To lock a pump head on a tyre valve, the user swings this part with a finger, and it pushes a sliding block against rubber. Datum: the pivot axis.
- Pivot: a 3 mm rivet through two ears, 11.6 mm apart.
- The block's flat back is 4 mm from the axis when released and must be held at 6 mm when locked. The rubber then pushes back with 200 N.
- It must stay locked without a hand, and swing no more than 90 degrees.
- An accessory holder snaps on its end. The holder's socket is 7.6 mm across and 8.5 mm deep, with its mouth 36.5 mm from the axis; two opposite windows, 2.5 mm long, begin at 42.5 mm.
- The finger pushes on the holder, 65 mm out, with 50 N at most.
- 200,000 a year.

I mould it in acetal, which slides well under load and has enough spring for the snap. The cam has two flats, 4.0 and 6.0 mm from the pivot and 80 degrees apart. The corner between them is rounded to 2 mm and reaches 6.21 mm. The block has to be pushed 0.21 mm further than its locked place before the lever drops on to the flat, and the rubber then holds it there.

The contact lies at most 3.7 mm off the pivot: 200 N × 3.7 mm = 0.74 N·m, or 11 N at the finger, and perhaps nearly 20 N with friction.

The arm ends in a 7.5 mm round stalk with two barbs, 0.4 mm proud, for the holder's windows. At its root the full 50 N gives about 36 MPa, against 65 for acetal. The arm is 9 mm thick and cored from one side, so it doesn't sink. A hub 11.2 mm long fills the space between the ears.

The model, in CadQuery:

```python
"""Lever."""

from math import cos, radians, sin
import cadquery as cq

DRAFT = 1  # degrees
SNAP = 0.4
FACE_T = 2
LEVER_Y = 31
SEAL_L = 12
POCKET = 11.2
PLATE_L = 13
PLATE_Y = FACE_T + SEAL_L
CAM_OPEN, CAM_LIFT, LEVER_THROW = LEVER_Y - PLATE_Y - PLATE_L, 2, 80
LEVER_T, LEVER_SET, ARM_L, RIVET_D = 9, 14, 36, 3
STALK_D = 7.5
STALK_END = 45
BARB = 2.4


def turned(x, y, angle):
    a = radians(angle)
    return (x * cos(a) - y * sin(a), x * sin(a) + y * cos(a))


def lever_outline():
    """The cam's two flats, the heel that stops it when open, and the arm."""
    throw, locked = radians(LEVER_THROW), CAM_OPEN + CAM_LIFT
    tip = [turned(x, ARM_L, -LEVER_SET) for x in (STALK_D / 2 + 0.4, -STALK_D / 2 - 0.4)]
    corner = ((CAM_OPEN * cos(throw) - locked) / sin(throw), -CAM_OPEN)
    return [corner, (12.5, -CAM_OPEN), (12.5, -1.5), (8, 2), *tip, turned(-3, -locked, -LEVER_THROW)]


def lever_hollow():
    side = [(2.2, ARM_L - 3.5), (0.9, ARM_L - 2), (0.9, STALK_END - BARB - 0.8)]  # it runs on as a slot in the stalk
    tip = [turned(x, y, -LEVER_SET) for x, y in side + [(-x, y) for x, y in reversed(side)]]
    return [(3.5, -2.2), (8.6, -2.2), (6.2, 1.4), *tip, (-3.3, 3.5), (1.8, 3.5), (3.5, 1.8)]


half, barb, tip = LEVER_T / 2, STALK_D / 2 + SNAP, STALK_D / 2 - 0.4

points = lever_outline()
outline = cq.Sketch().polygon([*points, points[0]])
# the cam's high corner, just before the locking flat
outline = outline.vertices(cq.selectors.NearestToPointSelector(points[0])).fillet(2).reset()
for p in points[2:6]:
    outline = outline.vertices(cq.selectors.NearestToPointSelector(p)).fillet(1.5).reset()

lever = (
    cq.Workplane("XY")
    .placeSketch(outline)
    .extrude(half, taper=DRAFT)
    .union(cq.Workplane("XY").circle(3.3).extrude(POCKET / 2))
    .mirror("XY", union=True)
)

stalk = cq.Workplane("XZ", origin=(0, STALK_END, 0)).circle(STALK_D / 2).extrude(STALK_END - ARM_L + 1)
barbs = (
    cq.Workplane("YZ", origin=(0, STALK_END - BARB, 0))
    .polyline([(0, -barb), (BARB, -tip), (BARB, tip), (0, barb)])
    .close()
    .extrude(BARB / 2, both=True)
)
lever = lever.union(stalk.union(barbs).rotate((0, 0, 0), (0, 0, 1), -LEVER_SET))

# cored from below
hollow = (
    cq.Workplane("XY", origin=(0, 0, -half))
    .polyline(lever_hollow())
    .close()
    .extrude(LEVER_T - 2, taper=DRAFT)
)
lever = lever.cut(hollow).faces(">Z").workplane(origin=(0, 0, 0)).hole(RIVET_D + 0.2)

result = lever
```
